- Gives a 170 g maze robot its grip on a smooth painted floor.
- Datum: inner flank of the wheel's rim, on the axis.
- Rim: 14.5 mm across and 10.4 mm wide, between two lips 15.5 mm across. The outer lip is 1 mm wide; the inner one is 1.5 mm wide and ends at a gear 20.4 mm across.
- The axle runs 11 mm above the floor.
- Drive force: up to 0.65 N for the two wheels of a side. Top speed is 2,600 rpm.
- The robot steers by skidding, so the tyre is also dragged sideways in every turn.
- Students replace worn ones by hand, without glue. Twenty a year.

Grip and a glueless fit lead to silicone, which is soft enough to stretch over the lips by hand. The axle height sets the outside at 22 mm on the rim.

The middle bore is 14.1 mm on a 14.5 mm rim, so the tyre is stretched by about 3% and grips all round. The stretch also swells the outside by about 0.3 mm: moulded at 22 mm, the tyre would run at 22.3 mm and carry the axle 0.15 mm too high. So it is moulded at 21.7 mm and runs at 22 mm. At each end the bore steps up to 15.5 mm for 1 mm, to sit over the lips. The lips then hold it against the sideways drag of a turn. The tyre is 12.4 mm wide: it covers the whole outer lip and stays 0.5 mm clear of the gear.

The outer edges have a 1 mm radius, so that they do not catch when the tyre slides sideways.

It is pressed in a two-part mould. The mould parts at the inner shoulder, which keeps flash off the middle of the tread. It still stands out at the tread's inner edge, where it would upset the rolling diameter, so it is trimmed flush there.

The part in build123d (millimetres):

```python
"""Tyre. z outward from the tyre's inner flank, which lies 1 mm inboard of the brief's datum, the rim's inner flank. It is stretched 3% onto the hub's rim, and grips there between the two lips."""

from build123d import *

wheel_d = 22  # on the rim
tyre_w = 12.4
tyre_r = 1
lip_d = 15.5
rim_d = 14.5
lip_w = 1
tyre_stretch = 0.4
tyre_swell = 0.3  # what the stretch adds to the outside
LOW = (Align.CENTER, Align.CENTER, Align.MIN)

with BuildPart() as tyre:
    Cylinder((wheel_d - tyre_swell) / 2, tyre_w, align=LOW)
    fillet(tyre.edges().filter_by(GeomType.CIRCLE), tyre_r)
    with Locations((0, 0, tyre_w), Location((0, 0, 0), (180, 0, 0))):
        CounterBoreHole((rim_d - tyre_stretch) / 2, lip_d / 2, lip_w)

result = tyre.part
```
